This is the white top of a turn-counting station, screwed over a 144 mm square opening in an exhibit table by two M5 screws that stand 10 mm out of the table at x ±93, y 0 from its centre. It carries an upright 8 mm spindle at (0, 22) in two flanged bearings (22 mm outside, 7 wide, flange 25 × 1.5), a sensor block on two 2.9 mm screws at (±26, 75) with a 10 mm wide plug passing at (0, 79), a 38 × 30 mm readout stuck on at (−66, −54) with a 27 × 19 mm body behind, its corners rounded by 4 mm, and an M10 button at (−72, −79) that reaches 18 mm below the pad's top and has a nut 12 mm across flats. A circuit board hangs below on M3 screws at (±24, −39); room is 220 mm square, and 20 are needed a year.

Everything on this station needs a place from one datum, so I mill the pad from one piece of 20 mm white acrylic, 200 mm square, with its top edge rounded by 3 mm for hands.

A pocket 172 mm square and 8 mm deep leaves a 12 mm deck. Two bearings with 5.5 mm bodies fit into it from both sides, their flanges outside. The pocket also takes the button's nut. The bearing seat is bored 21.95 mm: 0.05 mm of grip strains the acrylic by only 0.2 %, so it shouldn't crack.

The pocket leaves a 14 mm rim, with the M5 threads in its middle. They are blind, 16 mm deep, as are the board's M3 threads at 10 mm, so none of these screws breaks the top.

The other openings are 3.2 mm for the block's screws, 12 mm for its plug, 10.5 mm for the button, and a 28 × 20 mm window that the readout covers.

CAD program (OpenSCAD, mm):

```openscad
/* Pad 2. */

$fn = 96;
eps = 0.01;

PAD = 200;
PAD_T = 20;
PAD_CORNER = 6;
PAD_EDGE = 3;
PAD_DECK = 12;
PAD_POCKET = 172;
POCKET_CORNER = 8;
PAD_SCREW_X = 93;
WINDOW_RIM = 5;
WINDOW_CORNER = 4;
PAD_THREAD = 16;
BOARD_THREAD = 10;
PLUG_WAY = [12, 6];  // way that passes a 4-pole JST PH plug
SPINDLE_BEARING = [8, 12.5, 22, 7, 25, 1.5];
PAD_SEAT = SPINDLE_BEARING[2] - 0.05;
SEAT_LEAD_IN = 0.5;
COUNTER_AT = [0, 22];
BLOCK_AT = [0, 75];
BLOCK_SCREW_X = 26;
BLOCK_LEAD_AT = [0, 79];
READOUT = [38, 30];
READOUT_AT = [-66, -54];
BUTTON_AT = [-72, -79];
BUTTON_D = 10;
SENSOR_BOARD = [56, 38, 48, 0];
SENSOR_BOARD_AT = [0, -39];
TAPPING_CLEAR = 3.2;

function pair(dx, at = [0, 0]) = [for (i = [-1, 1]) at + [i * dx / 2, 0]];

module rounds(points, d, start, end) {
    for (q = points)
        translate([q[0], q[1], start])
            cylinder(d = d, h = end - start);
}

module box(at, size, r, start, end) {
    translate([at[0], at[1], start])
        linear_extrude(end - start)
            offset(r = r)
                square([size[0] - 2 * r, size[1] - 2 * r], center = true);
}

// One corner of the pad, with its top edge rounded
module corner_post() {
    rotate_extrude()
        hull() {
            translate([0, -PAD_T])
                square([PAD_CORNER, PAD_T - PAD_EDGE]);
            translate([0, -PAD_T])
                square([PAD_CORNER - PAD_EDGE, PAD_T]);
            translate([PAD_CORNER - PAD_EDGE, -PAD_EDGE])
                circle(PAD_EDGE);
        }
}

module blank() {
    c = PAD / 2 - PAD_CORNER;
    hull()
        for (x = [-c, c], y = [-c, c])
            translate([x, y, 0])
                corner_post();
}

// Bearing seat through the deck, with a lead-in at both mouths
module seat() {
    r = PAD_SEAT / 2;
    mouth = r + SEAT_LEAD_IN + eps;
    rotate_extrude()
        polygon([
            [0, -PAD_DECK - eps],
            [mouth, -PAD_DECK - eps],
            [r, -PAD_DECK + SEAT_LEAD_IN],
            [r, -SEAT_LEAD_IN],
            [mouth, eps],
            [0, eps]
        ]);
}

difference() {
    blank();
    box([0, 0], [PAD_POCKET, PAD_POCKET], POCKET_CORNER, -PAD_T - eps, -PAD_DECK);
    rounds(pair(2 * PAD_SCREW_X), 5, -PAD_T - eps, PAD_THREAD - PAD_T);

    // plain holes
    rounds(pair(2 * BLOCK_SCREW_X, BLOCK_AT), TAPPING_CLEAR, -PAD_T, 1);
    rounds([BLOCK_LEAD_AT], PLUG_WAY[0], -PAD_T, 1);
    rounds([BUTTON_AT], BUTTON_D + 0.5, -PAD_T, 1);

    translate(COUNTER_AT)
        seat();

    // blind threads from below
    rounds(pair(SENSOR_BOARD[2], SENSOR_BOARD_AT), 3, -PAD_DECK - 1, BOARD_THREAD - PAD_DECK);

    // window
    box(READOUT_AT, [for (v = READOUT) v - 2 * WINDOW_RIM], WINDOW_CORNER, -PAD_T, 1);
}
```
